A finger tab latches the lid of a benchtop mini centrifuge, and the closing lid must push it aside; 20,000 a year, for 5 to 40 °C and wiping with 70% ethanol. Measured from its pivot, the tab turns in two 5 mm fork slots 17 mm to each side, between end stops 37.4 mm apart; the lid's ramped keeper, 7 mm wide, has an upward-facing ledge 2.3 to 3.8 mm ahead and 14.5 mm up, a coil spring of 4.8 mm bore pushes down with 6.7 N at 13 mm behind, 1.4 mm up, a rest stops the tab 16 mm behind and 1.4 mm down, and the case rim lies 4 mm up in front. The lid's opening is 28 mm wide at 10.6 mm up and peaks at 19.5 mm; pressing may take 15 N, a hard push brings 50 N, and the shut lid lifts with 1.1 N.

A separate spring does the flexing, so the tab can be a stiff ABS moulding that ethanol finds barely strained. The spring gives 87 N mm (6.7 N x 13 mm). The finger ledge reaches 17 mm ahead of the pivot, and a push at 15 mm takes about 6 N.

The hook overlaps the keeper by 1.2 mm, and 8.7 degrees of travel carries its nose 2.3 mm forward. Its underside slopes so that the lid's lift passes within 0.8 mm of the pivot: under 1 N mm, too little to turn the tab. The ramp above, 26 degrees off vertical, lets the closing lid wedge the hook aside. Its lower end is an edge, with no flat where the lid could hang.

A hard push lands the paddle's foot on the rim, nearly under the finger, which spares the 4.8 mm trunnions. The nose ends 0.2 mm ahead of the trunnion bar, so the mould's core rises straight under hook and paddle, without slides.

The model, in FreeCAD:

```python
"""Release tab."""

import math
import FreeCAD as App
import Part
from FreeCAD import Vector

DRAFT = 0.6
TAB_CURVE = 42
TAB_ARCH, TAB_R, TAB_BLEND = 0.7, 3, 0.9
TAB_SIDE = ((-11.6, 6), (-13, 6), (-17, 8), (-17, 11), (-11.5, 11.2), (-6, 19), (-4.8, 19), (-4.7, 18.3), (-11.2, 9))
TAB_FRONT = ((14, 0), (13.5, 10), (9, 18.2))  # half width, height
HOOK = ((-8, 14.1), (-2.6, 15.3), (-4.1, 18.4), (-5.2, 18.4))  # its nose has no land on which the lid could hang
CHEEK = ((-12, 6.5), (-6, 6.5), (-2.6, 0), (2.6, 0), *HOOK[1:], (-12, 9.5))
CHEEK_X = 5.6
CHEEK_T = 1.8
TRUNNION_D = 4.8
TRUNNION_L = 37
TAIL_W, TAIL_L, TAIL_T, SPRING_ARM, PEG_D = 14, 18, 2.8, 13, 4.2


def across(points, width):
    """A (y, z) outline extruded evenly along x."""
    corners = [Vector(-width / 2, y, z) for y, z in points]
    return Part.Face(Part.makePolygon(corners + corners[:1])).extrude(Vector(width, 0, 0))


def post(x, y, tip, root, size):
    """A round or oblong post that has its size at the tip and widens by the draft toward the root."""
    widening = abs(root - tip) * math.tan(math.radians(DRAFT))
    if not isinstance(size, tuple):
        return Part.makeCone(size / 2, size / 2 + widening, abs(root - tip), Vector(x, y, tip), Vector(0, 0, root - tip))
    sections = []
    for z, more in ((tip, 0), (root, widening)):
        dx, dy = size[0] / 2 + more, size[1] / 2 + more
        corners = [Vector(x + i * dx, y + j * dy, z) for i, j in ((-1, -1), (1, -1), (1, 1), (-1, 1))]
        sections.append(Part.makePolygon(corners + corners[:1]))
    return Part.makeLoft(sections, True, True)


def tab_outline():
    """The tab as seen from the front, extruded through the lid's wall."""
    right = [Vector(x, 3, z) for x, z in TAB_FRONT]
    left = [Vector(-x, 3, z) for x, z in reversed(TAB_FRONT)]
    flanks = Part.makePolygon(left + right)
    arch = Part.Arc(right[-1], Vector(0, 3, right[-1].z + TAB_ARCH), left[0]).toShape()
    outline = Part.Face(Part.Wire(flanks.Edges + [arch])).extrude(Vector(0, -120, 0))
    corners = [e for e in outline.Edges if e.BoundBox.YLength > 100 and e.CenterOfMass.z > 5]
    return outline.makeFillet(TAB_R, corners)


def tab_side():
    """The tab's section, with the corner under the finger rounded."""
    points = [Vector(0, y, z) for y, z in TAB_SIDE]
    corner = points[4]
    before = (points[3] - corner).normalize()
    after = (points[5] - corner).normalize()
    half = before.getAngle(after) / 2
    start = corner + before * (TAB_R / math.tan(half))
    end = corner + after * (TAB_R / math.tan(half))
    middle = corner + (before + after).normalize() * (TAB_R / math.sin(half) - TAB_R)
    straight = Part.makePolygon([end] + points[5:] + points[:4] + [start])
    return Part.Face(Part.Wire(straight.Edges + [Part.Arc(start, middle, end).toShape()]))


def faces_finger(face):
    """Whether a face lies in the middle of the tab and looks up and forward."""
    u0, u1, v0, v1 = face.ParameterRange
    normal = face.normalAt((u0 + u1) / 2, (v0 + v1) / 2)
    return abs(face.CenterOfMass.x) < 1 and normal.z > 0.01 and normal.y < -0.01


def make_release_tab():
    nose, up = Vector(0, TAB_CURVE, 0), Vector(0, 0, 1)
    tab = tab_side().revolve(nose, up, 60).rotated(nose, up, -30)
    tab = tab.common(tab_outline())
    foremost = min(tab.Faces, key=lambda f: f.CenterOfMass.y)
    tab = tab.makeFillet(TAB_R, [e for e in foremost.Edges if abs(e.CenterOfMass.x) > TAB_R])
    front = [e for f in tab.Faces if faces_finger(f) for e in f.Edges]
    rim = [e for e in front if sum(e.isSame(other) for other in front) == 1]
    tab = tab.makeFillet(TAB_BLEND, rim)  # all round the face that the finger presses

    parts = [across(HOOK, 2 * CHEEK_X)]
    split_y = HOOK[1][0]
    for s in (-1, 1):  # cheeks, drafted downward under the hook and upward behind it
        parts.append(across(CHEEK, 20).common(post(s * CHEEK_X, split_y - 5, 0, 19, (CHEEK_T, 10))))
        parts.append(across(CHEEK, 20).common(post(s * CHEEK_X, split_y + 5, 17, 0, (CHEEK_T, 10))))
    parts.append(Part.makeCylinder(TRUNNION_D / 2, TRUNNION_L, Vector(-TRUNNION_L / 2, 0, 0), Vector(1, 0, 0)))
    parts.append(Part.makeBox(TAIL_W, TAIL_L, TAIL_T, Vector(-TAIL_W / 2, 0, -TAIL_T / 2)))
    parts.append(post(0, SPRING_ARM, 3.7, 0, PEG_D))
    return tab.multiFuse(parts).removeSplitter()


result = make_release_tab()
Part.show(result)
```
